- Carries the electronics in a robot's chest, and holds the front covers.
- Heights from the frame floor's underside, widths from the middle; mm.
- Frame: M4 threads in two upright plates at (±65, 78) and (±65, 218).
- Front shell: bosses for 4.2 tapping screws, driven from behind, at (±113, 189) and (±40, 313). Chest panel: the same at (±86, 88) and (±92, 211).
- Shoulder collars: 160 across, axis at height 287 and 58 behind the tray, starting 102 from the middle.
- Units, width x height: safety relay 24 x 64, contactor 36 x 64, converter 36 x 64, each with two M3 screws 74 apart; a 50 W braking resistor, 30 x 64, likewise; a circuit board 100 x 70 with holes 88 x 58 apart, which needs 6 of air behind it. Together they weigh about 0.7 kg.
- A few leads pass to the front.
- Shaken in transport. 200 a year.

Everything here screws to one plane, so the tray is a flat laser-cut plate, with no bends. I take 2 mm 5052: the units weigh well under a kilogram together, and aluminium spreads the braking resistor's heat.

The outline follows its neighbours. It is 240 mm wide at mid-height, to reach the front shell's outer bosses. At the tray's depth the collars begin √(80² - 58²) = 55 mm below their axis, at height 232. So the plate narrows from height 199 up, and from 223 only a tongue 108 mm wide runs on to the top pair of bosses.

Relay, contactor and converter stand in a row at the bottom, with the circuit board above them. The resistor has the tongue to itself, on the front face, away from the other units. Twelve 4.2 mm holes take press-in nuts and standoffs, so each unit can be changed from its own side. Twelve 4.5 mm holes serve frame and covers, and a 12 mm hole with a grommet lets the leads through.

The part in OpenSCAD (millimetres):

```openscad
// Tray, drawn flat: x is across from the middle, y is up, from 887 below the frame floor's underside, and z is toward the front.

$fn = 96;
eps = 0.01;

CLEAR_4 = 4.5;  // clearance hole for M4
PRESSED = 4.2;  // hole for press-in nuts and standoffs

function grid(us, vs) = [for (u = us, v = vs) [u, v]];
function both(v) = [-v, v];

// An outline from its half on the + side.
function mirrored(points) = concat(
    points,
    [for (k = [len(points) - 1 : -1 : 0]) [-points[k][0], points[k][1], points[k][2]]]
);

TRAY_T = 2;
TRAY_SCREWS = grid(both(65), [965, 1105]);
FRONT_SCREWS = concat(grid(both(113), [1076]), grid(both(40), [1200]));
PANEL_SCREWS = concat(grid(both(86), [975]), grid(both(92), [1098]));
BUS_Z = 1078;
BUS_HOLES = grid(both(44), both(29));
TRAY_LEAD = [26, 1126];
TRAY_HOLE = 12;
TRAY_UNITS = [  // across, up, height
    [-38, 994, 64],  // Stop relay
    [-4, 994, 64],   // Contactor
    [36, 994, 64],   // Converter
    [0, 1160, 64]    // Brake resistor
];

function unit(v) = v / norm(v);
function xy(p) = [p[0], p[1]];

// Arc that rounds the corner at here, between the points before and after it.
function corner(before, here, after, r) =
    let (
        a = unit(before - here),
        b = unit(after - here),
        half = acos(a * b) / 2,
        centre = here + unit(a + b) * r / sin(half),
        start = here + a * r / tan(half) - centre,
        from = atan2(start[1], start[0]),
        sweep = sign(cross(b, a)) * (180 - 2 * half),
        steps = max(2, ceil($fn * abs(sweep) / 360))
    )
    [for (i = [0 : steps])
        let (t = from + sweep * i / steps)
        centre + r * [cos(t), sin(t)]];

// Polygon round [u, v, r] points; r rounds that corner.
module outline(points) {
    n = len(points);
    polygon([
        for (k = [0 : n - 1])
            each corner(
                xy(points[(k + n - 1) % n]),
                xy(points[k]),
                xy(points[(k + 1) % n]),
                points[k][2]
            )
    ]);
}

module holes(d, points) {
    for (at = points)
        translate([at[0], at[1], -eps])
            cylinder(d = d, h = TRAY_T + 2 * eps);
}

edge = [
    [60, 946, 6], [94, 956, 6], [120, 1066, 10], [120, 1086, 10],
    [98, 1110, 6], [54, 1110, 4], [54, 1212, 6]
];
unit_screws = [for (u = TRAY_UNITS, v = both(u[2] / 2 + 5)) [u[0], u[1] + v]];
bus_screws = [for (at = BUS_HOLES) [at[0], at[1] + BUS_Z]];

difference() {
    linear_extrude(TRAY_T)
        outline(mirrored(edge));

    // Plain holes
    holes(CLEAR_4, concat(TRAY_SCREWS, FRONT_SCREWS, PANEL_SCREWS));
    holes(TRAY_HOLE, [TRAY_LEAD]);

    // Holes for press-in nuts and standoffs
    holes(PRESSED, concat(unit_screws, bus_screws));
}
```
